- What it does: closes the open side of a robot's upper arm, over moving cables and plugs. It is seen, knocked and often removed.
- Datum: centre of the tub's round end, at its rim; x runs along the arm.
- Tub outline: radius 67 mm, then sides from 49 mm off the x axis at x = 46 to 52 at x = 136; hollow blends of radius 60 where the sides meet the round end; end corners of radius 8.
- Cables and plugs rise up to 19 mm above the rim near the round end, and less toward the other.
- Eight M4 stepped screws at (-8.35, ±59.42), (-53.46, ±27.24), (58, ±43), (128, ±44). Heads are 7.5 mm across; shoulders are 5 across and 4 long.
- A foam gasket, 1 mm thick when squeezed, lies between tub and cover. It is notched 1.6 mm deep at the middle of the round end.
- Indoors, with some oil mist. 600 a year, at a low piece price.

A light, tough shell with a good surface, 600 times a year: I mould it in ABS, with a 2.5 mm wall, and 2 mm at the backs of the screws' notches.

The dome draws in as it rises, so it leaves the mould freely. It is 24.5 mm high over the round end and falls 4 mm toward the far end, where the cables lie lower. Its edge stays 0.8 mm inside the tub's, which hides small mismatches.

Screws sit in notches open to the outside, with 2 degrees of draft. Their floors are 3 mm thick; with 1 mm of gasket that fills the 4 mm shoulders, so tightening cannot crush the plastic. Inside, the backs of the notches run into the dome with a radius of 1.25 mm, but half that in the two end corners, where more plastic would leave sink marks.

The gate goes under the rim at the round end, where the gasket's notch leaves its stub free. The rim is widened to 3.1 mm there, to seal behind the notch.

The model, in build123d:

```python
"""Outer upper arm cover. Origin on its underside, which lies 1 mm above the tub's rim, on the squeezed gasket; z points away from the tub."""

import math
from types import SimpleNamespace as Sizes
from build123d import *

HAND = 155
COLLAR = Sizes(long=4, wall=2)  # each output flange is centred by a collar round the circular spline
SNAP_RING = Sizes(thick=1.5, wide=2.3, slot=1.6, deep=0.6)  # SB series; one on each side of the oil seal, as shoulders for the bearings
WAVE_WASHER = Sizes(play=0.2, fitted=1, modulus=206000)  # it preloads the two bearings against each other
SEAL_ROOM, HUB_EDGE = 0.5, 0.5  # end play of the oil seal between the snap rings; the hub's length past each bearing
ACTUATORS = {
    "Waist": Sizes(gear=45, ratio=120, od=190, long=56, ring=40, pcd=180, count=18, screw=(6, 65), out_d=156, out_pcd=140, out_m=8, clock=22.5,
                   flex=112, wave=16, gear_grams=6900, rated=360, peak=823, motor=115, stack=25, ends=6.5, gap_d=87, rotor=72, torque=4.3, amps=5,
                   shaft=45, bore=40, bearing=(58, 7), seal=7, hub=66, body=130, rim=196, flange=12, partition=8, brake=20, holding=5,
                   disc=34, duct=38, passage=35, plate=20, pilot=114, clip=6, post=20, clamp=(42, 0, 0), pin=(6, 24), out_pin=32,
                   washer=(0.55, 3.2, 5, 2), plug="Mega-Fit"),
    "Large": Sizes(gear=32, ratio=120, od=142, long=42, ring=30, pcd=132, count=12, screw=(5, 50), out_d=112, out_pcd=100, out_m=6, clock=22.5,
                   flex=80, wave=12, gear_grams=3000, rated=200, peak=353, motor=100, stack=15, ends=6, gap_d=75, rotor=62, torque=2.4, amps=3,
                   shaft=40, bore=35, bearing=(52, 7), seal=5, hub=58, body=112, rim=146, flange=8, partition=5, brake=17, holding=5,
                   disc=32, duct=33, passage=30, plate=6, pilot=60, clip=13, post=20, clamp=(38, 0, 0), pin=(5, 18), out_pin=18,
                   washer=(0.45, 3, 5, 2.05), plug="Mini-Fit"),
    "Medium": Sizes(gear=25, ratio=120, od=110, long=34, ring=24, pcd=102, count=12, screw=(4, 40), out_d=86, out_pcd=77, out_m=5, clock=0,
                    flex=61, wave=9, gear_grams=1300, rated=108, peak=167, motor=84, stack=13, ends=5.5, gap_d=63, rotor=51, torque=1.4, amps=1.9,
                    shaft=30, bore=26, bearing=(42, 7), seal=5, hub=48, body=94, rim=113, flange=6, partition=4, brake=15, holding=2.5,
                    disc=26, duct=24, passage=21, plate=5, pilot=47, clamp=None, pin=(4, 14), out_pin=14, washer=(0.4, 3, 4, 2.2), plug="Micro-Fit"),
    "Small": Sizes(gear=20, ratio=100, od=90, long=29, ring=20, pcd=84, count=12, screw=(3, 35), out_d=70, out_pcd=61.4, out_m=4, clock=0,
                   flex=49, wave=8, gear_grams=810, rated=46, peak=82, motor=68, stack=10, ends=4.5, gap_d=51, rotor=40, torque=0.7, amps=1.1,
                   shaft=25, bore=21, bearing=(32, 4), seal=4, hub=38, body=78, rim=92, flange=6, partition=3.5, brake=13, holding=1.2,
                   disc=22, duct=19.6, passage=17, plate=4, pilot=36, clamp=None, pin=(3, 12), out_pin=12, washer=(0.35, 1.8, 4, 1.85), plug="Micro-Fit"),
}
WAIST, LARGE, MEDIUM, SMALL = ACTUATORS.values()
FLANGE = Sizes(**vars(SMALL) | dict(ratio=50, long=19, ring=13, screw=(3, 25), wave=6, gear_grams=520, rated=24, peak=39))
BRAKE_FLANGE = 2.5
CAP_DEPTH = 13.5
CAP_PILOT = 2
DUCT = Sizes(flange=8, thick=2.5, fit=0.15, play=0.3, proud=0.5, mouth=2, tail=1, screw=(2.5, 6), countersink=5.6)
MOTOR_SOCKETS = {"Micro-Fit": Sizes(wide=8.4, high=17, crimp=8, amps=5), "Mini-Fit": Sizes(wide=11.6, high=24, crimp=12, amps=9),
                 "Mega-Fit": Sizes(wide=15, high=28, crimp=16, amps=20)}
for a in (*ACTUATORS.values(), FLANGE):
    a.stack_z = -a.partition - 1 - a.ends  # front of the stator's stack
    a.hub_z = a.stack_z - 2.8
    a.brake_z = a.stack_z - a.stack - a.ends - 1
    a.core_z = a.brake_z - a.brake  # rear of the brake's field core
    a.frame_z = a.core_z + CAP_PILOT + BRAKE_FLANGE
    a.rear_z = a.core_z - CAP_DEPTH
    a.bearing_z = a.hub_z + HUB_EDGE  # from here: bearing, wave washer, snap ring, oil seal, snap ring, bearing
    a.seal_z = a.bearing_z + a.bearing[1] + WAVE_WASHER.fitted + SNAP_RING.thick
    a.ring_z = a.seal_z + a.seal + SEAL_ROOM
    a.shoulder_z = a.ring_z + SNAP_RING.thick + a.bearing[1]
    a.wave_z = a.long - 1 - a.wave
    a.mouth_z = a.long + max(a.seal + 4, a.plate + 3)  # front of the output flange
    a.plate_d = a.out_d + 2 * COLLAR.wall  # the output flange's rim; its boss, the pilot, centres the next link
    a.socket_r, a.o_ring, a.spline_ring, a.grease_r = a.motor / 2 - 6.5, a.out_d + 5, a.flex + 3, a.flex / 2 - 1.5
    a.socket = MOTOR_SOCKETS[a.plug]
    a.motor_r, a.lead_r = (a.motor - a.socket.wide) / 2 - 2.3, a.motor / 2 - 4
LINKS = {
    1: Sizes(bend=LARGE, roll=LARGE, head=87, skirt=86, neck=70, flare=70, blend=40, length=106, corner=12, root=6,
             rim=72, crown=29.5, ridge=45, fall=0, screw=4, angles=(85, 150), spots=[(80, 63)],
             end=150, barrel=[(97, 0), (97, 60, 12), (106, 86, 8), (150, 86)], nose=None, hollow=None,
             floor=14, seat=113, pcd=LARGE.out_pcd, inner_seat=101, outer_seat=101, inner=(22.5, 67.5), outer=(-22.5, -67.5),
             inner_screw=(6, 30), outer_screw=(6, 30), cutter=16, spot_face=14, pad=None, plug=None,
             clamp=None, harness=[(100, 0, 20), (84, 0, 55)], swing=[]),
    2: Sizes(bend=LARGE, roll=MEDIUM, head=91, skirt=86, neck=66, flare=66, blend=70, length=134, corner=14, root=5, slope=8,
             rim=68, crown=33.5, ridge=35, fall=0, screw=4, angles=(52, 102, 154), spots=[(126, 50)],
             end=168, barrel=[(156, 0), (157, 60), (160, 67, 2), (168, 67)],
             nose=[(91, 34, 50), (92, 42, 56), (96, 52, 60), (104, 59, 62), (118, 62, 62.5), (159, 63, 63)],
             hollow=[(97, 32, 47), (98, 40, 52), (102, 49, 55), (110, 54, 56), (122, 56, 56), (156, 56, 56)],
             web=7, web_screw=(6, 25), sunk=0, pad=(149, 63), plug=(0, 32), clip=12, post=15, clamp=(35, 0, 0),
             harness=[(80, 0, 74), (102, 0, 30)], descent=(100, 55), pairs={"encoder": (80, -30, 72, 160)}, earth=(0, -39, 180)),
    3: Sizes(bend=MEDIUM, roll=MEDIUM, head=67, skirt=66, neck=49, flare=52, blend=60, length=136, corner=8, root=3,
             rim=57, crown=24.5, ridge=85, fall=4, screw=4, angles=(98, 153), spots=[(58, 43), (128, 44)],
             end=191, barrel=[(128, 0), (130, 52, 6), (145, 67, 12), (191, 67)],
             nose=[(89, 6, 24), (90, 13, 30), (96, 23, 35), (108, 34, 39), (120, 41, 42), (133, 43, 43)],
             hollow=[(96, 5, 20), (97, 11, 25), (102, 20, 30), (112, 29, 34), (122, 35, 36), (147, 37, 37)],
             floor=11, seat=142, pcd=106, inner_seat=131, outer_seat=136, inner=(60,), outer=(-20, -48, -76),
             inner_screw=(5, 20), outer_screw=(5, 16), cutter=8, spot_face=9.5, pad=(172, 67), plug=(160, 0),
             clip=11, post=20, boss=18, clamp=(84, -6, 55), harness=[(124, 8, 6), (103, 17, 30)], swing=[(66, -28, 54), (40, -35, 65), (14, -19, 70)]),
    4: Sizes(bend=MEDIUM, roll=SMALL, head=67, skirt=66, neck=48, flare=48, blend=60, length=141, corner=10, root=3, slope=0,
             rim=52, crown=29.5, ridge=32, fall=0.5, screw=4, angles=(50, 140), spots=[(133, 39)],
             end=199, barrel=[(188, 0), (189, 52), (192, 57, 2), (199, 57)],
             nose=[(90, 6, 44), (91, 12, 50), (96, 21, 53), (108, 33, 54), (126, 45, 54), (150, 52.5, 54), (170, 54, 54), (191, 54, 54)],
             hollow=[(97, 5, 41), (98, 10, 45), (103, 19, 48), (113, 29, 48), (128, 39, 48), (150, 46, 48), (170, 48, 48), (178, 48, 48)],
             web=6, web_screw=(5, 20), sunk=10, pad=(175, 54), plug=(0, 28), clip=10, post=8, clamp=(18, -26, -40),
             harness=[(48, -35, 64), (76, -18, 56), (94, 12, 42), (112, 16, 16), (128, 4, 2)], descent=(115, 40),
             pairs={"encoder": (92, -30, 44, 180)}, earth=(31, 13, 160)),
    5: Sizes(bend=SMALL, roll=SMALL, head=53, skirt=52, neck=35, flare=41, blend=45, length=121, corner=8, root=3,
             rim=52, crown=20, ridge=70, fall=0, screw=3, angles=(75, 180), spots=[(114, 34)],
             end=160, barrel=[(112, 0), (114, 47, 5), (123, 55.5, 8), (150, 55.5, 2), (152, 58, 2), (160, 58)],
             nose=[(60, 5, 12), (61, 11, 18), (66, 21, 24), (76, 26, 28), (92, 30, 33), (106, 32, 36), (117, 33, 37)],
             hollow=[(67, 4, 10), (68, 9, 15), (72, 16, 20), (80, 21, 24), (92, 24, 28), (106, 27, 31), (133, 28, 31)],
             floor=10, seat=128, pcd=90, inner_seat=116, outer_seat=118, inner=(60,), outer=(-20, -48, -76),
             inner_screw=(4, 20), outer_screw=(4, 16), cutter=6, spot_face=8, pad=(139, 55.5), plug=(142, 0),
             clip=10, post=15, boss=17, clamp=(72, -4, 45), harness=[(110, 7, 4), (91, 14, 26)], swing=[(54, -21, 47), (30, -29, 56), (9, -19, 62)]),
    6: Sizes(bend=SMALL, roll=SMALL, head=55, skirt=54, neck=50, flare=48, blend=40, length=63, corner=9, root=5, slope=0,
             rim=45, crown=27, ridge=16, fall=0, screw=3, angles=(90, 180), spots=[(56, 40)],
             end=116, barrel=[(101, 0), (102, 50), (106, 57, 2), (116, 57)],
             nose=[(56, 26, 44), (57, 35, 49), (61, 45, 52), (70, 52, 53), (82, 53, 53), (104, 53, 53)],
             hollow=[(61, 24, 36), (62, 32, 39), (67, 41, 40), (75, 46, 44), (84, 47, 47), (103, 47, 47)],
             web=5, web_screw=(4, 16), sunk=0, pad=(88, 53), plug=(0, 17), clip=9, post=8, clamp=(15, 20, 215),
             harness=[(34, 26, 56), (48, 17, 42), (55, 7, 24), (62, 2, 11)], descent=(48, 48),
             pairs={"encoder": (20, -17, 61, 20), "power": (20, -31, 55, 20)}, earth=(25, -11, 200)),
}
COVER_WALL, COVER_INSET, COVER_FLOOR, COVER_DRAFT = 2.5, 0.8, 3, 2
COVER_ROOT = COVER_WALL / 2  # the backs of the screws' notches run into the dome with this radius
GATE_RIM = 3.1
COVER_SCREWS = {4: Sizes(shoulder=5, head=7.5, thread=6), 3: Sizes(shoulder=4, head=6, thread=5)}
COVER_BUTTON = (44, 0.3)  # a round flat that only cover 2 has, not this one: across, and how far under the crown
DOME = [(0, 1), (0.15, 0.99), (0.33, 0.955), (0.53, 0.87), (0.72, 0.73), (0.86, 0.55), (0.95, 0.35), (0.988, 0.18), (1, 0.05)]  # height, width
ON_FLOOR = (Align.CENTER, Align.CENTER, Align.MIN)


def polar(radius, angle):
    return radius * math.cos(math.radians(angle)), radius * math.sin(math.radians(angle))


def both_sides(spots):
    """The spots and their mirror images across the x axis."""
    return [(x, side * y) for x, y in spots for side in (1, -1) if side > 0 or abs(y) > 0.01]


def top(z):
    return Plane.XY.offset(z)


def eased(rows, count):
    """Rows at even steps, on curves that pass through the given ones and never overshoot them."""
    steps = [math.hypot(b[0] - a[0], max(abs(v - u) for u, v in zip(a[1:], b[1:]))) for a, b in zip(rows, rows[1:])]
    rates = [[(v - u) / h for u, v in zip(a, b)] for a, b, h in zip(rows, rows[1:], steps)]
    slopes = [rates[0], *([2 * p * q / (p + q) if p * q > 0 else 0 for p, q in zip(a, b)] for a, b in zip(rates, rates[1:])), rates[-1]]
    out = []
    for i in range(count):
        s, k = i * sum(steps) / (count - 1), 0
        while k < len(steps) - 1 and s > steps[k]:
            s, k = s - steps[k], k + 1
        t, h = s / steps[k], steps[k]
        out.append([(1 + 2 * t) * (1 - t) ** 2 * a + t * (1 - t) ** 2 * h * p + t * t * (3 - 2 * t) * b + t * t * (t - 1) * h * q
                    for a, b, p, q in zip(rows[k], rows[k + 1], slopes[k], slopes[k + 1])])
    return out


def hoop(points):
    return Wire([Edge.make_spline(points, periodic=True, parameters=list(range(len(points) + 1)))])


def keyhole(k, inset=0):
    """The plan of a tub and its cover."""
    r, start = k.head - inset, math.sqrt(k.head ** 2 - k.neck ** 2)
    root = k.neck - (k.flare - k.neck) * start / (k.length - start) - inset
    with BuildSketch() as plan:
        Circle(r)
        Polygon((0, -root), (k.length - inset, inset - k.flare), (k.length - inset, k.flare - inset), (0, root), align=None)
        fillet(plan.vertices().group_by(Axis.X)[-1], max(k.corner - inset, 3))
        fillet(plan.vertices().filter_by(lambda v: abs(math.hypot(v.X, v.Y) - r) < 0.01 and abs(v.Y) > 1), k.blend + inset)
    return plan.sketch


def screw_circle(k):
    return k.head - k.screw - 3


def cover_screws(k):
    return both_sides([polar(screw_circle(k), angle) for angle in k.angles] + k.spots)


def end_face(x, way=1):
    """A face across the roll axis, its x toward the cover."""
    return Plane((x, 0, 0), x_dir=(0, 0, 1), z_dir=(way, 0, 0))


def dome(k, wall=0):
    """A cover's outside, or with a wall its inside: the tub's plan, drawn in toward a ridge as it rises."""
    rim, count = keyhole(k, COVER_INSET + wall).wire(), 72
    start = rim.param_at_point((k.length - COVER_INSET - wall, 0, 0))
    edge = [rim.position_at((start + i / count) % 1) for i in range(count)]
    hoops = []
    for z, r in eased([(-2, k.head + 0.2)] + [(h * k.crown, w * k.head) for h, w in DOME], 16):
        points = []
        for p in edge:
            along = max(p.X, 0) / k.length
            ridge = k.ridge * along * along * (3 - 2 * along)
            x = ridge + (p.X - ridge) * r / k.head
            points.append((x, p.Y * r / k.head, z / k.crown * (k.crown - wall - k.fall * x / k.ridge)))
        hoops.append(hoop(points))
    return Solid.make_loft(hoops)


def screw_wells(k, wall=0):
    """The notches that the screws sit in, open toward the rim; with a wall, their backs."""
    rim, radius, wells = keyhole(k).wire(), COVER_SCREWS[k.screw].head / 2 + 0.45 + wall, []
    for x, y in cover_screws(k):
        out = rim.closest_points((x, y, 0))[0] - Vector(x, y)
        with BuildPart() as well:
            with BuildSketch(Plane((x, y, -3 if wall else COVER_FLOOR), x_dir=out, z_dir=(0, 0, 1))):
                with Locations((6, 0)):
                    SlotCenterToCenter(12, 2 * radius)
            extrude(amount=k.crown + 4, taper=-COVER_DRAFT)
        wells.append(well.part)
    return wells


def cover_outside(n):
    k = LINKS[n]
    with BuildPart() as outside:
        add(dome(k))
        split(bisect_by=Plane.XY, keep=Keep.TOP)
        if n == 2:
            across, sunk = COVER_BUTTON
            with Locations((0, 0, k.crown - 3)):
                Cone(across / 2 + 3, across / 2 - 1, 4, align=ON_FLOOR)
            split(bisect_by=top(k.crown - sunk), keep=Keep.BOTTOM)
        add(screw_wells(k), mode=Mode.SUBTRACT)
        with Locations(*cover_screws(k)):
            Cylinder(COVER_SCREWS[k.screw].shoulder / 2 + 0.2, 2 * COVER_FLOOR + 1, mode=Mode.SUBTRACT)
    return outside.part


def gate_x(k):
    return COVER_INSET - k.head


def screw_at_gate(k):
    return 180 in k.angles


def cover_inside(n):
    k = LINKS[n]
    with BuildPart() as notched:
        add(dome(k, COVER_WALL))
        add(screw_wells(k, COVER_WALL - 0.7), mode=Mode.SUBTRACT)
    with BuildPart() as inside:
        add(notched.solids().sort_by(SortBy.VOLUME)[-1])
        *backs, vault = inside.faces().filter_by(lambda face: face.bounding_box().size.Z > COVER_FLOOR + 2).sort_by(SortBy.AREA)
        roots = [edge for edge in vault.edges() if any(edge in back.edges() for back in backs)]
        screws_in_corners = any(x >= k.length - k.corner for x, _ in k.spots)
        cornered = [edge for edge in roots if screws_in_corners and (edge @ 0.5).X > k.length - 2 * k.corner]
        fillet([edge for edge in roots if edge not in cornered], COVER_ROOT)
        if cornered:  # half the radius in the tub's corners, where more would make a lump that sinks
            fillet(cornered, COVER_ROOT / 2)
        if not screw_at_gate(k):
            split(bisect_by=end_face(gate_x(k) + GATE_RIM).rotated((0, COVER_DRAFT, 0)), keep=Keep.TOP)
    return inside.part


TOOL_FACE = HAND - LINKS[6].end - SMALL.flange  # above the seventh actuator's origin
FLANGE.mouth_z = TOOL_FACE - DUCT.thick - 0.5  # its duct lies sunk in the tool's face
n = 3

with BuildPart() as shell:
    add(cover_outside(n))
    add(cover_inside(n), mode=Mode.SUBTRACT)

result = shell.part
```
